Two upright steering posts in a small racing car need their tops held, and the same piece must tie in the front gearbox, the deck and the suspension. Datum: ground under the car's middle, x forward, z up, mm.

- Posts: Ø3.94 at x 52, y ±28, ending at z 41. A Ø6 washer lies on each, then a Ø6.4 spacer from z 41.5. Cranks turn on the posts up to z 36.8.
- Gearbox columns: tops at z 39.5, x 69.5, y ±9.2, for 3 mm screws from above.
- Deck: underside z 39.5, front edge x 58.6; 2.6 screws from above at x 55.5, y ±8.2.
- Upper-arm hinge pins: Ø2.5 along x at y ±22.5, z 37.5, ending at x 66.3. The arms start at x 70.5.
- A Ø10 hub turns below, on the centre line at z 26.

The steering link pulls a post with up to 30 N at z 36.5; each hinge pin carries 6 N. We need 3,000 a year.

Everything here meets within a few millimetres of height, so a flat moulding in glass-filled nylon does the job, with side pins in the tool for the hinge eyes.

The plate has two levels. The lower, z 37 to 39.5, clears the cranks by 0.2 and slips under the deck. The upper, 2.5 thick, starts 0.3 ahead of the deck's edge and lies on the gearbox columns.

Two arms about 6.6 wide reach the posts. The 30 N pull bends them in their own plane: 30 × 14.4 mm over a section of 18 mm³ is 24 MPa. Each post's recess ends 0.1 below the post's top, so the washer lands on steel and the spacer's load bypasses the plate.

The hinge eyes are blind, so the pins cannot wander backward. Bosses under the deck screws reach down to z 33, 2 above the turning hub.

Each hinge eye hangs on a web that rises to z 42, flush with the upper level. Their joint is 2.5 high and 4.3 long, a section of 4.5 mm³. The pin's 6 N loads it most when it acts up or down, 8.9 out, and gives 12 MPa. A web that stopped at z 40.3 would meet the level over a neck only 0.8 high, 0.46 mm³, and the same pull would give 116 MPa: about where damp glass-filled nylon breaks.

CAD program (build123d, mm):

```python
"""Steering plate."""

import math
from build123d import *

DRAFT = 0.7
CUT = Mode.SUBTRACT
SIDES = (1, -1)  # left, right
PILOT = 2.05
BOSS = 5.4
SLIP = 0.15
DECK, DECK_TOP = 39.5, 41.5
DECK_SCREW = (55.5, 8.2)
BOX_X = 87
COLUMN = (-17.5, 9.2)
HINGE_D = 2.5
UPPER_Y = 22.5
UPPER_Z = 37.5
POST_X = 52
POST_Y = 28
POST_TOP = DECK_TOP - 0.5
STEER_BORE = 4
CRANK_TOP = 36.8
SPACER_D = 6.4
SPACERS = [(x, s * y) for x, y in ((POST_X, POST_Y), (-BOX_X - COLUMN[0], COLUMN[1])) for s in SIDES]


def polar(radius, degrees):
    return radius * math.cos(math.radians(degrees)), radius * math.sin(math.radians(degrees))


def outline(*corners):
    """A face through corners (x, y) or (x, y, radius)."""
    with BuildSketch() as sketch:
        Polygon(*[corner[:2] for corner in corners], align=None)
        for x, y, radius in (corner for corner in corners if len(corner) == 3):
            fillet(sketch.vertices().sort_by_distance((x, y, 0))[0], radius)
    return sketch.sketch.face()


def rect(x0, x1, y0, y1, *radius):
    return outline((x0, y0, *radius), (x1, y0, *radius), (x1, y1, *radius), (x0, y1, *radius))


def hull(*circles):
    """The face inside a belt round circles (x, y, radius)."""
    if sum(a[0] * b[1] - b[0] * a[1] for a, b in zip(circles, circles[1:] + circles[:1])) < -1e-6:
        circles = circles[::-1]
    pairs = list(zip(circles, circles[1:] + circles[:1]))
    turns = [math.degrees(math.atan2(b[1] - a[1], b[0] - a[0]) - math.acos((a[2] - b[2]) / math.dist(a[:2], b[:2]))) for a, b in pairs]
    with BuildSketch() as sketch:
        with BuildLine():
            for (a, b), before, after in zip(pairs, turns[-1:] + turns, turns):
                CenterArc(a[:2], a[2], before, (after - before) % 360)
                Line(Vector(a[:2]) + polar(a[2], after), Vector(b[:2]) + polar(b[2], after))
        make_face()
    return sketch.sketch.face()


def prism(face, start, end, plane=Plane.XY, draft=DRAFT):
    """The face extruded along the plane's normal, narrowing from start to end."""
    height = abs(end - start)
    solid = Solid.extrude(face, (0, 0, height))
    if draft:
        solid = solid.draft(solid.faces().filter_by(lambda side: side.bounding_box().size.Z > height / 2), Plane.XY, draft)
    return plane.offset(start).location * (solid if end > start else solid.mirror(Plane.XY))


def slab(face, start, end, plane=Plane.XY, mode=Mode.ADD, draft=DRAFT):
    add(prism(face, start, end, plane, draft), mode=mode)


def plate(face, start, end, plane=Plane.XY, mode=Mode.ADD):
    slab(face, start, end, plane, mode, 0)


def block(x, y, z, mode=Mode.ADD):
    add(Solid.make_box(abs(x[1] - x[0]), abs(y[1] - y[0]), abs(z[1] - z[0]), Plane((min(x), min(y), min(z)))), mode=mode)


def round_bar(d, start, end, tip=None):
    way = Vector(end) - Vector(start)
    plane = Plane(start, z_dir=way)
    return Solid.make_cylinder(d / 2, way.length, plane) if tip is None else Solid.make_cone(d / 2, tip / 2, way.length, plane)


def rod(d, start, end, tip=None, mode=Mode.ADD):
    add(round_bar(d, start, end, tip), mode=mode)


def peg(d, start, end, mode=Mode.ADD):
    rod(d, start, end, d - 2 * math.tan(math.radians(DRAFT)) * math.dist(start, end), mode)


def bore(d, start, end, tip=None):
    rod(d, start, end, tip, CUT)


def holes(d, points, z0, z1):
    add([round_bar(d, (x, y, z0), (x, y, z1)) for x, y in points], mode=CUT)


PLATE_UNDER, EYE_X = CRANK_TOP + 0.2, (64, BOX_X + COLUMN[0] + 0.8)

x, y = BOX_X + COLUMN[0], COLUMN[1]
with BuildPart() as part:
    plate(rect(POST_X, EYE_X[0], -13.6, 13.6, 1), PLATE_UNDER, DECK)
    plate(rect(58.9, x + 3.2, -13.6, 13.6, 1.5), DECK, DECK + 2.5)
    for s in SIDES:
        plate(hull((55.7, s * 10, 3.3), (55.9, s * 22, 3.3)), PLATE_UNDER, DECK)
        plate(hull((55.9, s * 22, 3.25), (POST_X, s * POST_Y, 3.7)), PLATE_UNDER, DECK)
        peg(9.2, (POST_X, s * POST_Y, PLATE_UNDER), (POST_X, s * POST_Y, DECK_TOP + 0.8))
        peg(BOSS, (DECK_SCREW[0], s * DECK_SCREW[1], PLATE_UNDER), (DECK_SCREW[0], s * DECK_SCREW[1], DECK - 6.5))
        block((EYE_X[0] + 1, EYE_X[1] - 1), (s * 13.3, s * UPPER_Y), (PLATE_UNDER, DECK + 2.5))  # the eye's web joins the upper level over its full height
        rod(6, (EYE_X[0], s * UPPER_Y, UPPER_Z), (EYE_X[1], s * UPPER_Y, UPPER_Z))
        bore(HINGE_D + SLIP, (EYE_X[1], s * UPPER_Y, UPPER_Z), (EYE_X[0] + 2, s * UPPER_Y, UPPER_Z))
    holes(STEER_BORE, SPACERS[:2], PLATE_UNDER, POST_TOP)
    holes(SPACER_D + SLIP, SPACERS[:2], POST_TOP - 0.1, DECK_TOP + 1)  # for the washer, and the spacer's foot
    holes(PILOT, [(DECK_SCREW[0], s * DECK_SCREW[1]) for s in SIDES], DECK - 7, DECK)
    holes(3.2, [(x, s * y) for s in SIDES], DECK, DECK + 3)

result = part.part
```
